This is the left wall of a countertop broiler's base, and a heated tower slides along its top. We need 1,500 a year. Measure x inward from the wall's outside face, y back from the front face, z up from the worktop.

- The tower puts about 100 N on a 12 mm wide glide strip, centred at x 8.75, z 207. Its runner hangs 1 mm outside the wall.
- A tower leg 1.5 mm thick enters through the wall, centred at z 192. It sweeps y 332 to 575, and the tower is slid on from behind.
- Two rubber feet with M6 studs: x 40, y 66 and 511, seat at z 29.
- Floor strips of the front panel and rear rail rest at z 30.2, up to y 105 and from y 472 to 577. The front panel's face is at y 1.2.
- A removable bottom cover closes the base between the floor strips. Its upturned side stands at x 16, from y 108 to 469, z 29.4 to 41.4.
- The deck's upright edge (x 16.5 to 17.5, up to y 495), then a shelf up to y 577, support from below at z 205.8.
- Greasy, washed daily.

The wall has to be a rail as well, so I fold the rail from the same sheet: 1.2 mm stainless 430, laser cut, folded and passivated. A separate rail would add a part and a weld line to keep straight.

The top turns in 17.5 mm at z 207, wide enough for the 12 mm strip, and the deck edge and shelf back it from below. The leg passes through a 3.5 mm slot, which leaves 1 mm above and below its 1.5 mm. The slot starts at y 330, 2 mm ahead of the leg's foremost point, and is open at the rear so that the tower can slide on.

At the bottom the sheet turns in 66 mm over each foot, with an 8 mm hole for the stud. Between these pads it is cut back to 15 mm. A 10 mm flange at the front laps the panel for welding. It stops short of the top and bottom bends, so the corners fold freely.

CAD program (OpenSCAD, mm):

```openscad
/*
Left base side. The rim is the tower's rail; the runner's leg reaches in through the slot.

Origin on the worktop, under the middle of the base's front: the wall's outside face is at x -266, and inward is +x.
*/

$fn = 96;

BASE_T = 1.2;
HEAVY = 1.5;
HALF_W = 266;
DEPTH = 577;
RIM_Z = 207;
RIM_W = 17.5;
FOOT_H = 29;
FLOOR_Z = FOOT_H + BASE_T;
WELL_X = HALF_W - RIM_W;
SEAM_X = 256;
SOLE_W = 15;
RAIL_W = 105;
FOOT_X = 226;
FOOT_Y = 66;
PAD_X = 200;
FEET = [for (y = [FOOT_Y, DEPTH - FOOT_Y]) [FOOT_X, y]];
TOWER_D = 150;
TRAVEL = 100;
SLOT_Z = 192;
SLOT_W = 3.5;
RUNNER_L = TOWER_D - 2 * HEAVY;
BEND_R = 2 * BASE_T;  // outside of a fold; the inside radius is BASE_T
eps = 0.1;

// points of a quarter turn about c, from angle a to angle b
function bend(c, r, a, b) =
    let (n = $fn / 4)
    [for (i = [0:n]) let (t = a + (b - a) * i / n) c + r * [cos(t), sin(t)]];

module block(xs, ys, zs) {
    translate([xs[0], ys[0], zs[0]])
        cube([xs[1] - xs[0], ys[1] - ys[0], zs[1] - zs[0]]);
}

// sole, wall and rim
module channel() {
    low = [HALF_W - BEND_R, FOOT_H + BEND_R];
    high = [HALF_W - BEND_R, RIM_Z - BEND_R];
    translate([0, DEPTH, 0])
        rotate([90, 0, 0])
            linear_extrude(DEPTH - BEND_R)
                polygon([
                    [PAD_X, FOOT_H],
                    each bend(low, BEND_R, -90, 0),
                    each bend(high, BEND_R, 0, 90),
                    [WELL_X, RIM_Z],
                    [WELL_X, RIM_Z - BASE_T],
                    each bend(high, BASE_T, 90, 0),
                    each bend(low, BASE_T, 0, -90),
                    [PAD_X, FLOOR_Z]
                ]);
}

// seam flange, folded in from the wall
module flange() {
    corner = [HALF_W - BEND_R, BEND_R];
    translate([0, 0, FOOT_H + BEND_R])
        linear_extrude(RIM_Z - FOOT_H - 2 * BEND_R)
            polygon([
                [SEAM_X, 0],
                each bend(corner, BEND_R, -90, 0),
                [HALF_W, 10],
                [HALF_W - BASE_T, 10],
                each bend(corner, BASE_T, 0, -90),
                [SEAM_X, BASE_T]
            ]);
}

module foot_holes() {
    for (p = FEET)
        translate([p[0], p[1], FLOOR_Z])
            cylinder(h = 8, d = 8, center = true);
}

module side() {
    difference() {
        union() {
            channel();
            flange();
        }
        block([SEAM_X, HALF_W + eps], [DEPTH - RUNNER_L - TRAVEL, DEPTH + eps], [SLOT_Z - SLOT_W / 2, SLOT_Z + SLOT_W / 2]);
        block([PAD_X - eps, HALF_W - SOLE_W], [RAIL_W, DEPTH - RAIL_W], [FOOT_H - eps, FLOOR_Z + eps]);  // leaves a pad over each foot
        foot_holes();
    }
}

mirror([1, 0, 0]) side();
```
